In a scissor lift for two people, the outer pair of arms must act as one frame. The arms are 50 × 100 mm steel tubes on edge, with inner faces 600 mm apart. This member joins them at two stations, 760 mm ahead of the centre pin and 640 mm behind it. At each station the arms have a 24 mm drain hole, 12 mm above their axis. The inner arms fold past, which leaves room from 35 mm below the axis to 50 mm above. At the rear station two plates, with outer faces 69 mm either side of the middle, bring in about 8.5 kN from the lift cylinder. The frame is galvanised after welding and works outdoors; 50 members a year.

One person at the deck's edge loads one arm more than the other, so the member must resist twist as well as bending. That calls for a closed section. I use S355 square tube, 60 × 60 × 4 mm, which fits the 85 mm of room when centred on the drain holes.

The cylinder plates put 4.25 kN each about 237 mm from an arm. Taken as simply supported, the tube sees 1.0 kN·m, and on 14.5 cm³ that is 69 MPa. The reserve goes to twist and to the welds.

It is sawn square to 600 mm and butts flat on both arms. It needs no holes of its own: its open ends lie over the 24 mm holes, so zinc and air pass through the arms. Both stations take the same piece.

CAD program (FreeCAD, mm):

```python
"""Outer cross tube."""

import FreeCAD as App
import Part
from FreeCAD import Vector

ARM_TUBE = (50, 100, 4)
ARM_CROSS_TUBE = (60, 60, 4)
OUTER_X = 325


def oblong(w, h, r, half):
    box = Part.makeBox(w, h, 2 * half, Vector(-w / 2, -h / 2, -half))
    return box.makeFillet(r, [e for e in box.Edges if abs(e.CenterOfMass.z) < 0.01])


def hollow(w, h, wall, half):
    """Cold-formed hollow section, EN 10219."""
    return oblong(w, h, 2 * wall, half).cut(oblong(w - 2 * wall, h - 2 * wall, wall, half))


half = OUTER_X - ARM_TUBE[0] / 2

result = hollow(*ARM_CROSS_TUBE, half)
Part.show(result)
```
